Four of these arms carry the motors of a cargo quadcopter, and a field crew must be able to fit any spare at any corner. Measured outwards from the aircraft's centre, two clamping plates hold the arm as far as 86 mm, with M4 bolts on its centreline at 41 and 72 mm. An M3 bolt passes at 82.4 mm, 3.9 mm to the left on two arms and to the right on the others. A screw at 21.6 mm stays in place when the arm is pulled out. Between the plates a fixed key has a wedge-shaped seat for the arm's root: its sides close at 38.6°, its rounded end, of 4.2 mm radius, is at 26.4 mm, and it leaves the arm 0.2 mm of play all round. The motor's axis is at 323.5 mm; it has a 15.9 mm spigot and four M4 screws on a 30 mm circle, at 45° to the arm, and a bell 49.6 mm across. It pulls up with 55 N at most. Three 3 mm leads run along the top. Mass matters, hard landings happen, and 4,000 are made a year.

Bending from 55 N at the motor sets the section, and the spare-part rule sets the symmetry. I rout the arm from 8 mm 7075-T6 plate, 21 mm wide, with the grain along it, and anodise it.

Seven pockets, cut from one face, leave a 1.2 mm skin for the leads to lie on. Outside the clamp they widen from 8 mm to 16 mm towards the motor, as the bending moment falls. Together the seven save about 53 g. The highest stress is about 100 MPa, where the pocket between the root bolts leaves two 4.5 mm walls. The alloy yields near 500 MPa, which is margin for hard landings. The motor rises about 7 mm at full thrust.

An M3 hole on each side of the centreline makes one arm fit all four corners. The root is a wedge that ends short of the fixed screw, so the arm pulls straight out. Beyond the motor a pointed guard reaches some 11 mm past the bell and meets obstacles before the bell does.

The model, in CadQuery:

```python
"""Arm. One shape for all four, with a hole for the M3 bolt on either side; it is fitted with its pockets downward. With its three bolts out, an arm pulls straight out."""

import math
import cadquery as cq

MOTOR_R = 323.5  # middle of the aircraft to a rotor's axis
ARM_T = 8
ARM_W = 21
M3_HOLE = 3.2
M4_HOLE = 4.2
BOLT_R = (41, 72)  # arm bolts, along the arm
MID_X, MID_Y = 61, 55.5
ROOT_NOSE, ROOT_TAPER, ROOT_NOSE_R = 18.5, 48.5, 4  # the wedge of an arm's root, which ends outside the fixed screw at 21.6 mm
ARM_SKIN, POCKET_R = 1.2, 3.5
ARM_POCKETS = [(56.5, 20, 12), (113, 38, 8), (153, 38, 11), (193, 38, 13), (233, 38, 15), (273, 38, 16), (301, 14, 16)]  # along the arm, length, width
PAD_HALF, PAD_START, PAD_BACK, PAD_FRONT = 16, -34, -16, 13  # the motor pad, from the rotor's axis
GUARD_TIP, GUARD_R = 39, 3
MOTOR_PCD = 30  # four M4 on a 30 mm circle
PILOT_HOLE = 16
SIDES = (1, -1)


def rounded(corners, thickness):
    """A plate through corners (x, y, radius)."""
    plate = cq.Workplane("XY").polyline([c[:2] for c in corners]).close().extrude(thickness)
    for x, y, radius in corners:
        if radius:
            corner = cq.selectors.NearestToPointSelector((x, y, thickness / 2))
            plate = plate.edges("|Z").edges(corner).fillet(radius)
    return plate


def both_sides(half):
    """Corners on the left of the x axis, and their images on the right."""
    return half + [(x, -y, radius) for x, y, radius in reversed(half) if y]


def arm_blank():
    return rounded(both_sides([
        (MOTOR_R + GUARD_TIP, 0, GUARD_R),
        (MOTOR_R + PAD_FRONT, PAD_HALF, 6),
        (MOTOR_R + PAD_BACK, PAD_HALF, 8),
        (MOTOR_R + PAD_START, ARM_W / 2, 25),
        (ROOT_TAPER, ARM_W / 2, 10),
        (ROOT_NOSE, 0, ROOT_NOSE_R),
    ]), ARM_T)


arm = (
    arm_blank()
    .faces(">Z").workplane(origin=(0, 0, 0))
    .pushPoints([(radius, 0) for radius in BOLT_R])
    .hole(M4_HOLE)
    .pushPoints([((MID_X + MID_Y) / math.sqrt(2), side * (MID_X - MID_Y) / math.sqrt(2)) for side in SIDES])
    .hole(M3_HOLE)
    .faces(">Z").workplane(origin=(MOTOR_R, 0, 0))
    .hole(PILOT_HOLE)
    .polarArray(MOTOR_PCD / 2, 45, 360, 4)
    .hole(M4_HOLE)
)

for x, length, width in ARM_POCKETS:
    pocket = (
        cq.Workplane("XY", origin=(x, 0, ARM_SKIN))
        .box(length, width, ARM_T, centered=(True, True, False))
        .edges("|Z").fillet(POCKET_R)
    )
    arm = arm.cut(pocket)

result = arm
```
